- Keeps the post of a pallet stacker from tipping backward when its carriage is empty and the forks are drawn in.
- Distances run backward from the post's axis. The post is a tube, 80 mm wide and 160 mm deep, so its rear face is at 80 mm. Its walls are 6 mm thick and its corners are rounded to 12 mm outside.
- A foot plate, 170 mm wide and 12 mm thick, lies under the post and ends at 618 mm.
- Two M12 floor anchors pass that plate at 578 mm, each 64 mm to the side. Their nuts must stay within reach.
- Tipping moment: 1.5 kN m on each post.
- Nothing else stands above the plate behind the post, up to 200 mm high.
- The stacker has two posts; 40 parts a year.

The foot plate can't do this alone. At 1.5 kN m, its 170 x 12 mm section would see 1,500,000 / 4080 = 368 MPa, far over the yield of S235.

A box section of 80 x 120 x 4 mm, standing on edge on the plate, has 49,000 mm³ and brings the stress down to 31 MPa even without counting the plate. It is as wide as the post, so its side walls lie in line with the post's side walls. The post's rounded corners leave a gap between them, 3 mm at the inside of the tube's wall and 12 mm at its outside. Weld must fill this gap over the wall's full 4 mm; then the force runs straight on.

The tube is 500 mm long and reaches from the post's rear face to 580 mm, just past the anchors. There the floor takes the load. Its sides lie 24 mm from the anchor centres, enough for a nut and washer.

Two square saw cuts finish the part. It has no holes, because it is welded to post and plate.

The part in build123d (millimetres):

```python
"""Outrigger.

y runs backward from the post's rear face, 80 mm behind the post's axis; z counts from the tube's mid-height, 60 mm above the foot plate.
"""

import math
from build123d import *

OUTRIGGER = (80, 120, 4)
X, Y, Z = Vector(1, 0, 0), Vector(0, 1, 0), Vector(0, 0, 1)
ADD, CUT = Mode.ADD, Mode.SUBTRACT
ACROSS = {"x": (Plane.YZ, X), "y": (Plane.XZ, Y), "z": (Plane.XY, Z)}  # sketches read (y, z), (x, z) and (x, y)


def span(size, middle=0):
    return middle - size / 2, middle + size / 2


def outline(*points):
    """A sketch through corners (u, v); (u, v, radius) rounds one."""
    edges, ends = [], []
    for before, corner, after in zip(points[-1:] + points[:-1], points, points[1:] + points[:1]):
        here = Vector(*corner[:2])
        if len(corner) == 2 or not corner[2]:
            ends.append((here, here))
            continue
        back, on = (Vector(*before[:2]) - here).normalized(), (Vector(*after[:2]) - here).normalized()
        half = math.acos(back.dot(on)) / 2
        ends.append((here + back * corner[2] / math.tan(half), here + on * corner[2] / math.tan(half)))
        crown = here + (back + on).normalized() * corner[2] * (1 / math.sin(half) - 1)
        edges.append(Edge.make_three_point_arc(ends[-1][0], crown, ends[-1][1]))
    edges += [Edge.make_line(a[1], b[0]) for a, b in zip(ends, ends[1:] + ends[:1]) if (a[1] - b[0]).length > 1e-6]
    return Face(Wire(edges))


def rectangle(width, height, radius=0, about=(0, 0)):
    (u0, u1), (v0, v1) = span(width, about[0]), span(height, about[1])
    return outline((u0, v0, radius), (u1, v0, radius), (u1, v1, radius), (u0, v1, radius))


def extruded(sketches, axis, start, end, mode=ADD):
    """Extrudes one sketch or several along an axis, from start to end."""
    plane, way = ACROSS[axis]
    faces = [Pos(way * min(start, end)) * (plane * s) for s in (sketches if isinstance(sketches, list) else [sketches])]
    extrude(faces, amount=abs(end - start), dir=way, mode=mode)


def box_section(section, axis, start, end):
    """A hollow section to EN 10219: width, height, wall."""
    width, height, wall = section
    extruded(rectangle(width, height, 2 * wall), axis, start, end)
    extruded(rectangle(width - 2 * wall, height - 2 * wall, wall), axis, start, end, CUT)


with BuildPart() as part:
    box_section(OUTRIGGER, "y", 0, 500)

result = part.part
```
